The left ear of a toy robot's head is a round boss with an upright fin, and children will pull on the fin. Datum: the ear's centre on the head's flat seat, z outward.

- The head's rear shell is 3.4 mm thick here. A slot, 10.2 mm wide and 16.1 high at its ends, but 17 at the seam, is centred on the ear and crosses the seam, which lies 3.5 mm ahead of the ear's centre, so the ear is laid in before the head closes.
- A round cap, 29.6 mm across, covers the middle. Its rim stands at z = 3.2. Its central boss, 4.9 mm across, ends at z = −0.3 and takes a 2.3 mm screw from behind.
- Room: 46 mm up, 28 mm back, 9 mm outward.
- 67 N outward at the fin's tip must leave it usable; at 90 N it must stay on.
- 100,000 a year, in a visible colour.

A pull at the fin's tip tips the ear about its lower rim. With the tip 40 mm up and the rim 20 mm down, 67 N puts 67 × 60 / 29 = 139 N on the upper hook.

So two hooks, 10 mm wide and 2.7 mm thick at the floor, pass through the slot, and their toes catch 1.7 mm behind the wall at the seam and 2.1 at the rear, above and below. Tension and bending add up to 139/27 + 139 × 2.9/12 = 39 MPa where the hooks are thinnest. ABS yields at 40 to 45 MPa and bears that with little to spare, but at 90 N, with 52 MPa, the hook's outer face and the toe's corner will take a set; this needs a test.

The floor is 2.8 mm thick and the fin 4.2, to keep the lever stiff. A cup in the middle receives the cap's boss, and its screw sits between the hooks.

The ear is injection moulded. Windows in the floor above the toes let the mould form them without slides, and the cap hides the windows.

CAD program (CadQuery, mm):

```python
"""Left ear."""

import math
import cadquery as cq

DRAFT = 1
RIB_DRAFT = 0.6
FIT = 0.15  # play round a trim piece
CORNER, ROOT = 0.8, 0.5  # inside radii where two walls meet, and at the root of a rib or boss
SHUT_OFF = 3  # lean of the toe windows' sides, where the mould's halves shut on each other
CLEAR_D = 2.5
BOSS_D = 5
HOOK_T, HOOK_ROOT, HOOK_TOE = 2.8, 3, 2.2
EAR_R = 20
EAR_TOP_R = 16.3
EAR_H = 6.3
EAR_FLOOR_T, EAR_WALL = 2.8, 3.4  # the ear's floor and the rear shell's wall behind it take a pull on the fin
EAR_CAP_R, EAR_FLOOR, EAR_HOOK_W, EAR_HOOK_Y, EAR_HOOK_Z = 14.8, 3.2, 10, 8, -EAR_WALL - 0.3
FIN_T, FIN_DIMPLE = 4.2, (18, 32.5, 4)
FIN = ((-7, 15, 0), (0.5, 34, 2), (15.5, 41.5, 4), (24, 37, 7), (23, 25, 6), (12, 23.5, 3), (8.5, 14.5, 0), (0, 16.5, 0))
LUG_T = 1.4
EAR_BOSS_Z = -0.3  # where the cap's boss seats


def tan(degrees):
    return math.tan(math.radians(degrees))


def toes(width, half_span, heel):
    """The two toes of a spigot, which turn outward at z = heel and catch behind a wall."""
    y = half_span + HOOK_TOE / 2 - 0.5
    return (
        cq.Workplane("XY", origin=(0, 0, heel - HOOK_T))
        .pushPoints([(0, y), (0, -y)])
        .rect(width, HOOK_TOE + 1)
        .extrude(HOOK_T)
    )


def toe_windows(width, half_span, heel, top):
    """The windows through which the mould's core forms the toes."""
    y = half_span + HOOK_TOE / 2 + 0.2
    grow = (top - heel) * tan(SHUT_OFF)
    return (
        cq.Workplane("XY", origin=(0, 0, top))
        .pushPoints([(0, y), (0, -y)])
        .rect(width + 2 + 2 * grow, HOOK_TOE + 0.6 + 2 * grow)
        .extrude(heel - top, taper=SHUT_OFF)
    )


def ear_windows():
    return toe_windows(EAR_HOOK_W - 1, EAR_HOOK_Y, EAR_HOOK_Z, EAR_FLOOR + 0.5)


def make_fin():
    profile = cq.Sketch().polygon([(x, y) for x, y, _ in reversed(FIN + FIN[:1])])
    for x, y, radius in FIN:
        if radius:
            profile.reset().vertices(cq.selectors.NearestToPointSelector((x, y, 0))).fillet(radius)
    profile.reset().circle(EAR_R - 1.7, mode="s")
    return cq.Workplane("XY").placeSketch(profile).extrude(FIN_T, taper=DRAFT)


def circles(*radii):
    """A test for the round edges of the given radii."""
    return lambda e: e.geomType() == "CIRCLE" and any(abs(e.radius() - r) < 1e-4 for r in radii)


def make_left_ear():
    floor = EAR_FLOOR - EAR_FLOOR_T
    chord = math.hypot(EAR_R - EAR_TOP_R, EAR_H)
    bulge = ((EAR_R + EAR_TOP_R) / 2 + 0.7 * EAR_H / chord, EAR_H / 2 + 0.7 * (EAR_R - EAR_TOP_R) / chord)
    ear = (
        cq.Workplane("XZ")
        .moveTo(EAR_R, 0)
        .threePointArc(bulge, (EAR_TOP_R, EAR_H))
        .lineTo(EAR_CAP_R + FIT, EAR_H)
        .lineTo(EAR_CAP_R + 0.1, EAR_FLOOR)
        .lineTo(BOSS_D / 2 + 0.15, EAR_FLOOR)
        .lineTo(BOSS_D / 2 + 0.1, EAR_BOSS_Z)
        .lineTo(CLEAR_D / 2, EAR_BOSS_Z)
        .lineTo(CLEAR_D / 2, EAR_BOSS_Z - LUG_T)
        .lineTo(3.8, EAR_BOSS_Z - LUG_T)
        .lineTo(3.9, floor)
        .lineTo(EAR_TOP_R - 0.5, floor)
        .lineTo(EAR_R - 2, 0)
        .close()
        .revolve(360, (0, 0, 0), (0, 1, 0))
    )
    ear = ear.edges().filter(circles(3.9, EAR_TOP_R - 0.5)).fillet(CORNER)
    ear = ear.edges().filter(circles(EAR_CAP_R + 0.1)).fillet(ROOT)

    ear = ear.union(make_fin())
    dimple_r = FIN_DIMPLE[2] - 0.5
    dimple = cq.Solid.makeCone(
        dimple_r, dimple_r + 0.8 * tan(35), 0.8, pnt=cq.Vector(FIN_DIMPLE[0], FIN_DIMPLE[1], FIN_T - 0.7)
    )
    ear = ear.cut(cq.Workplane(obj=dimple))

    # two hooks hold it in the head's seam
    hook_y = EAR_HOOK_Y - HOOK_ROOT / 2
    hooks = (
        cq.Workplane("XY", origin=(0, 0, floor))
        .pushPoints([(0, hook_y), (0, -hook_y)])
        .rect(EAR_HOOK_W, HOOK_ROOT)
        .extrude(EAR_HOOK_Z - HOOK_T - floor, taper=RIB_DRAFT)
    )
    return ear.union(hooks).union(toes(EAR_HOOK_W - 1, EAR_HOOK_Y, EAR_HOOK_Z)).cut(ear_windows())


result = make_left_ear()
```
